Two short cross-axle ends face each other on one upright line, the lower on a toy robot's frame and the upper under an ornamental lamp. Join them so that the lamp stands straight and a child can pull it off again.

The shoulders of the two ends are 16.0 mm apart. Each end is 6.8 mm long and 4.6 mm across, with arms 1.85 mm wide one way and 1.75 mm the other. Around their common axis, a knob and a beam leave a radius of 4.1 mm.

The lamp weighs under a gram, so only handling counts, at 40 N or less. We need 50,000 a year.

Only handling loads this piece, so what matters is that both short ends are gripped. It is a plain ABS sleeve, 15.8 mm long and 7.4 mm across, with one cross hole right through. That fits the 16.0 mm between the shoulders and the 4.1 mm radius.

The ends don't meet: each goes 6.7 mm into a half length of 7.9 mm. A short waist at the very middle would miss both. So the tight part is 3.2 mm long, and each tip runs 0.4 mm into it after a 1 mm ramp. Beyond the ramps the hole only guides, which keeps the push low.

The grip is small: arms of 1.85 mm in slots of 1.80 mm, so 0.05 mm. Ordinary moulding can lose that. Hold the slots' width in the tight part and the ends' wide arms to ±0.02 mm each, which leaves at least 0.01 mm.

The mould parts across the middle. The outside tapers from there, and the hole from both ends of its tight part. That part is parallel, but each half's core has only 1.6 mm of it to leave, so two halves are enough.

CAD program (CadQuery, mm):

```python
"""Joiner."""

from math import radians, tan
import cadquery as cq

PITCH = 8
GAP = 0.1                       # each piece stops this short of its grid cell
WIDE = 7.4                      # the sleeve's diameter at its middle
ROUND = WIDE / 2
HOLE = 4.8
ARM = 1.8
WAIST_RAMP, WAIST_EASE = 1, 0.08        # length of the ramp at each end of the waist, and what it adds to the slots' width besides draft
DRAFT, FINE_DRAFT = 1, 0.6      # degrees: the outside tapers from the parting, the hole from its waist
SLOPE = tan(radians(DRAFT))


def cross(arm=ARM, across=HOLE):
    a, b = arm / 2, across / 2
    return [(b, a), (a, a), (a, b), (-a, b), (-a, a), (-b, a), (-b, -a), (-a, -a), (-a, -b), (a, -b), (a, -a), (b, -a)]


def cross_core(length, waist):
    """A cross hole from its waist at z = 0. The waist grips, a ramp leads into it, and the rest guides."""
    draft = 2 * tan(radians(FINE_DRAFT))
    rows = [(z, ease, draft * (z - waist)) for z, ease in ((waist, 0), (waist + WAIST_RAMP, WAIST_EASE), (length, WAIST_EASE))]
    sections = [
        cq.Wire.makePolygon([cq.Vector(x, y, z) for x, y in cross(ARM + ease + more, HOLE + more)], close=True)
        for z, ease, more in rows
    ]
    guide = cq.Workplane(obj=cq.Solid.makeLoft(sections, True))
    return cq.Workplane("XY").polyline(cross()).close().extrude(waist).union(guide)


def axle_hole(length, waist):
    core = cross_core(length / 2 + GAP, waist / 2)
    return core.union(core.rotate((0, 0, 0), (1, 0, 0), 180))


length = 2 * PITCH - 2 * GAP
end_radius = ROUND - SLOPE * length / 2

joiner = (
    cq.Workplane("XZ")
    .polyline([(0, -length / 2), (end_radius, -length / 2), (ROUND, 0), (end_radius, length / 2), (0, length / 2)])
    .close()
    .revolve(360, (0, 0, 0), (0, 1, 0))
    .cut(axle_hole(length, waist=3.2))
)

result = joiner
```
